This piece ties together the front tips of two side rails on a 1/10 scale crawler, and is the first thing to meet a rock between the front wheels.

Datum: the middle of the line joining the rail tips, with "back" measured along the rails. Each rail is 4 mm thick and about 10 mm high at the tip, and its inner face lies 35.5 mm from the centre. Each has two 3.4 mm holes, 9.5 and 19 mm back, for M3 screws.

The rails are the car's springs and tilt against each other when it twists, so the joint must leave them some freedom while keeping their spacing. Expect bumps at up to 2.2 m/s from a car of about 2.2 kg, in wet and grit. Dealers should be able to change it with a key and a spanner. Quantity: 150 a year.

A bar 5 mm thick and 10 mm high takes the bumps. It runs across in front of both tips, 0.8 mm clear of them. The screws have only 0.4 mm of slack, so they take a bump first; in a hard one the legs give and the tips back up the bar.

Two legs, 3.6 mm thick, reach 24 mm back inside the rails and take two screws each in 3.4 mm holes. They stand 0.4 mm off the rails' inner faces. With lock nuts the screws need not clamp, so the rails can tilt in that play. Short lips, 1.6 mm thick, hook round the outside of each tip and stop the rails from spreading in a crash.

The outline is the same through the whole height, so it prints flat without support, and the layers run along bar and legs, the way they bend. PETG is tough enough to try first; its impact strength here is still to be tested. A mould would not pay at 150 a year.

The part in build123d (millimetres):

```python
"""Front brace. The rails' tips are the origin."""

from build123d import *

CLEAR = {2: 2.4, 2.5: 2.9, 3: 3.4}
RAIL_T = 4
RAIL_X = 37.5
SKID_W = 2 * RAIL_X - RAIL_T
BRACE_PLAY = 0.4  # the front brace rides on its locked screws with this play at each face of a rail, so that the frame can twist
BUMPER_H, BUMPER_T, BUMPER_LEG_L, BUMPER_LEG_T, BUMPER_LIP_T, BUMPER_LIP_L = 10, 5, 24, 3.6, 1.6, 2
BUMPER_SCREWS_Y = [-9.5, -19]
FORK_D = 10
BASE = (Align.CENTER, Align.CENTER, Align.MIN)


def outline(points, plane=Plane.XY):
    """A sketch through the points (u, v) or (u, v, corner radius), facing the way that its plane does."""
    corners = [tuple(p[:2]) for p in points]
    if sum(a[0] * b[1] - b[0] * a[1] for a, b in zip(corners, corners[1:] + corners[:1])) < 0:
        corners.reverse()
    with BuildSketch(plane) as sketch:
        Polygon(*corners, align=None)
        for u, v, radius in (p for p in points if len(p) == 3):
            fillet(sketch.vertices().sort_by_distance((u, v, 0))[0], radius)
    return sketch.sketch


def both_sides(points, column=0):
    """The points and, in reverse, their mirror images."""
    return [*points, *(tuple(-v if k == column else v for k, v in enumerate(p)) for p in reversed(points))]


def hole(at, along, d, depth):
    with Locations(Plane(at, z_dir=along)):
        Cylinder(d / 2, depth, align=BASE, mode=Mode.SUBTRACT)


def cross_hole(at, along, d, length=FORK_D + 4):
    hole(Vector(at) - Vector(along) * length / 2, along, d, length)


inside, outside = SKID_W / 2 - BRACE_PLAY, SKID_W / 2 + RAIL_T + 2 * BRACE_PLAY
leg, lip, back = inside - BUMPER_LEG_T, outside + BUMPER_LIP_T, 2 * BRACE_PLAY
plan = [(leg, back, 5), (leg, -BUMPER_LEG_L), (inside, -BUMPER_LEG_L), (inside, back), (outside, back), (outside, -BUMPER_LIP_L), (lip, -BUMPER_LIP_L), (lip, back + BUMPER_T, 3)]
with BuildPart() as brace:
    extrude(outline(both_sides(plan)), BUMPER_H / 2, both=True)
    for y in BUMPER_SCREWS_Y:
        cross_hole((0, y, 0), (1, 0, 0), CLEAR[3], SKID_W)

result = brace.part
```
